When the clamp of a hand plane closes, a cam sweeps across the plate that lies on the cutter. Something must come between them, or the cam drags the cutter out of its setting.

- The clamp's cap has its underside 3.5 mm above the plate. It can take a 3 mm rivet on its centreline, and a shallow recess to suit this part.
- The cam's pivot is 27.5 mm up from the rivet. The cam is 8 mm wide, works through a fork 8.3 mm wide, and will be shaped to suit this part's thickness. Shut, it bears from 27 to 31 mm up from the rivet. Open, its underside stands 2.2 mm higher.
- The cap ends 34 mm up from the rivet.
- Pressure from the cam: up to 345 N as its lobe passes and about 265 N when shut, straight through onto the plate.
- The part must stay with the cap when that is lifted off, and follow the cam up and down.
- 8,000 a year.

A strip fixed at one end takes the cam's drag into the cap and passes only the pressure on to the plate. It has to flex at every opening, so I make it of spring steel, 0.5 mm thick, blanked, bent and blackened.

It is 10 mm wide, wider than the 8.3 mm fork, so it cannot slip up between the fork's cheeks. It lies in a recess in the cap, 10.3 mm wide and 0.6 mm deep, from the strip's lower end to 17 mm up from the rivet. This keeps it from swinging on its one rivet.

With the cam shut, the strip lies flat against the cap for 5 mm from the rivet, slopes down over the next 21 mm, and ends in a flat foot 7 mm long on the plate. The foot covers the place where the cam bears and stops 1 mm short of the cap's end. Both bends have a 4 mm inside radius, eight times the thickness.

The program draws the strip free. Bent to the shape that it has with the cam shut, 9.7° at the first bend, it would stay down while the cam rises 2.2 mm on opening, and so would not follow it. I therefore make the first bend only 2.5°, so that the free foot stands about 3 mm higher than with the cam shut and always presses on the cam. Until the cam is fitted, the foot's end rests against the cap beside the fork; the cam, even open, holds it clear. Shutting then bends the strip by 3 mm over about 25 mm, which gives 3 × 206,000 × 0.5 × 3 / (2 × 25²) = 740 MPa. Hardened spring steel, at 1,200 MPa or more, bears that.

With the cam shut, about 265 N spreads over about 8 × 4 mm, or 8 MPa, so the strip is pressed and not bent there.

CAD program (CadQuery, mm):

```python
"""Leaf spring, drawn free, as it is bent before the cam presses it down.

x runs up the cutter, and the rivet is at x = 92. z = 0 is the cutter's underside, so the plate's top is at z = 4.
"""

import math

import cadquery as cq

RIVET_HOLE = 3.1
IRON_T = 2
BREAKER_T = 2
LEAF_T = 0.5
LEAF_W = 10
LEAF_R = 4
LEAF_RIVET_U = 92
LEAF_STEPS = (87, 97, 118, 125)  # with the cam shut
LEAF_N = 8.1
FREE_BEND = 2.5  # degrees at the first bend, so that the foot springs up against the cam
PACK = IRON_T + BREAKER_T

start, bend_1, bend_2, end = LEAF_STEPS
middle = LEAF_N - LEAF_T / 2
slope = math.atan2(LEAF_N - LEAF_T - PACK, bend_2 - bend_1)  # with the cam shut
mitre = LEAF_T / 2 * math.tan(slope / 2)
free = math.radians(FREE_BEND)
lift = slope - free


def first_bend(radius, angle):
    """A point on the first bend's arc."""
    return (
        bend_1 - (LEAF_R + LEAF_T / 2) * math.tan(free / 2) + radius * math.sin(angle),
        LEAF_N - LEAF_T - LEAF_R + radius * math.cos(angle),
    )


def lifted(x, z):
    """A point past the first bend, turned up about it from its place with the cam shut."""
    x, z = x - bend_1, z - middle
    return (
        bend_1 + x * math.cos(lift) - z * math.sin(lift),
        middle + x * math.sin(lift) + z * math.cos(lift),
    )


# the ramp's lower end and the foot's end
top = [lifted(bend_2 + mitre, PACK + LEAF_T), lifted(end, PACK + LEAF_T)]
bottom = [lifted(bend_2 - mitre, PACK), lifted(end, PACK)]

# inside of each bend at LEAF_R, outside one thickness larger
leaf = (
    cq.Workplane("XZ")
    .moveTo(start, LEAF_N)
    .lineTo(*first_bend(LEAF_R + LEAF_T, 0))
    .threePointArc(first_bend(LEAF_R + LEAF_T, free / 2), first_bend(LEAF_R + LEAF_T, free))
    .lineTo(*top[0])
    .lineTo(*top[1])
    .lineTo(*bottom[1])
    .lineTo(*bottom[0])
    .lineTo(*first_bend(LEAF_R, free))
    .threePointArc(first_bend(LEAF_R, free / 2), first_bend(LEAF_R, 0))
    .lineTo(start, LEAF_N - LEAF_T)
    .close()
    .extrude(LEAF_W / 2, both=True)
)

for (x, z), radius in (
    (top[0], LEAF_R),
    (bottom[0], LEAF_R + LEAF_T),
):
    leaf = leaf.edges(cq.selectors.NearestToPointSelector((x, 0, z))).fillet(radius)

rivet_hole = (
    cq.Workplane("XY", origin=(LEAF_RIVET_U, 0, 0))
    .circle(RIVET_HOLE / 2)
    .extrude(LEAF_N + LEAF_T)
)

result = leaf.cut(rivet_hole)
```
